In a laptop, a copper cold plate must be pressed up against the processor through a thermal pad of 28 x 12 mm at about 100 kPa. Two equal parts do this, one on each side of a heat pipe; design that part. With two a computer, we need 400,000 a year.

Take the cold plate's lower face as the datum, and its centre. On each side the plate has a wing that reaches 13 mm out and is 10 mm long, parallel to the pipe. The pipe lies against the same face, 8 mm wide, along the middle.

The circuit board offers four M2 nuts, 4.4 mm across. They stand 10 mm out to each side and 27 mm along in both directions. Their ends are 0.3 mm above the datum, toward the board. Screws go in from below. The force has to last through years of warm running, and the part must not shift on the plate.

The pad needs 0.1 x 28 x 12 = 34 N, which is 8.5 N at each of the four nuts. Screws against rigid arms would make that force depend on every tolerance, so the arms are long and springy.

Each part is a strip of stainless spring steel 301, 60 x 6 x 0.4 mm, with a 2.4 mm hole at each end. Its middle is soldered under the wing, for which it is nickel plated. Being 6 mm wide, it keeps 3 mm away from the pipe.

As fitted, a joggle lifts both ends by 0.3 mm to meet the nuts. Before fitting, they stand 2.2 mm off them, and the screws pull them up; the 34 N that results is an estimate to be measured. From wing to nut is 19.8 mm, so the stress is at most 8.5 x 19.8 / 0.16 = 1,050 MPa. That calls for the strip's extra-hard temper, and bends with an inner radius of 1.6 mm suit it.

The model, in OpenSCAD:

```openscad
// Cooler spring. Soldered to the cold plate, and drawn as fitted. Free, its ends stand 2.2 off their nuts; the four then press with 34 N.
// The origin is the middle of the strip's underside, 10 out from the cold plate's centre and 0.4 below its lower face; Y runs along the pipe

$fn = 96;

BOARD_Z = 13.2;
CPU_T = 1.3;
PASTE_T = 0.1;
COLD_T = 1.5;
COLD_Z = BOARD_Z - CPU_T - PASTE_T - COLD_T;
CLIP_REACH = 27;
CLIP_W = 6;
CLIP_T = 0.4;
STANDOFF_H = 2.6;
JOGGLE_Y = 6.2;
JOGGLE = 15;
JOGGLE_R = 1.6;
CARD_LEVEL = BOARD_Z - STANDOFF_H;
EAR_T = CARD_LEVEL - COLD_Z;

module cooler_strip() {
    linear_extrude(4, center = true)
        difference() {
            hull()
                for (y = [-CLIP_REACH, CLIP_REACH])
                    translate([0, y]) circle(d = CLIP_W);
            for (y = [-CLIP_REACH, CLIP_REACH])
                translate([0, y]) circle(r = 1.2);
        }
}

function arc(centre, r, start, end) =
    let (steps = ceil($fn * abs(end - start) / 360))
    [for (i = [0 : steps])
        let (a = start + (end - start) * i / steps)
        centre + r * [cos(a), sin(a)]];

module spring() {
    // both faces of a bend share its centre
    tangent = (JOGGLE_R + CLIP_T / 2) * tan(JOGGLE / 2);
    ear_y = JOGGLE_Y + EAR_T / tan(JOGGLE);
    low_bend = [JOGGLE_Y - tangent, CLIP_T + JOGGLE_R];
    ear_bend = [ear_y + tangent, EAR_T - JOGGLE_R];
    half = concat(
        arc(low_bend, JOGGLE_R + CLIP_T, -90, JOGGLE - 90),
        arc(ear_bend, JOGGLE_R, 90 + JOGGLE, 90),
        [
            [CLIP_REACH + CLIP_W, EAR_T],
            [CLIP_REACH + CLIP_W, EAR_T + CLIP_T]
        ],
        arc(ear_bend, JOGGLE_R + CLIP_T, 90, 90 + JOGGLE),
        arc(low_bend, JOGGLE_R, JOGGLE - 90, -90)
    );
    rotate([90, 0, 90])
        linear_extrude(2 * CLIP_W, center = true)
            polygon(concat(
                half,
                [for (i = [len(half) - 1 : -1 : 0]) [-half[i][0], half[i][1]]]
            ));
}

intersection() {
    spring();
    cooler_strip();
}
```
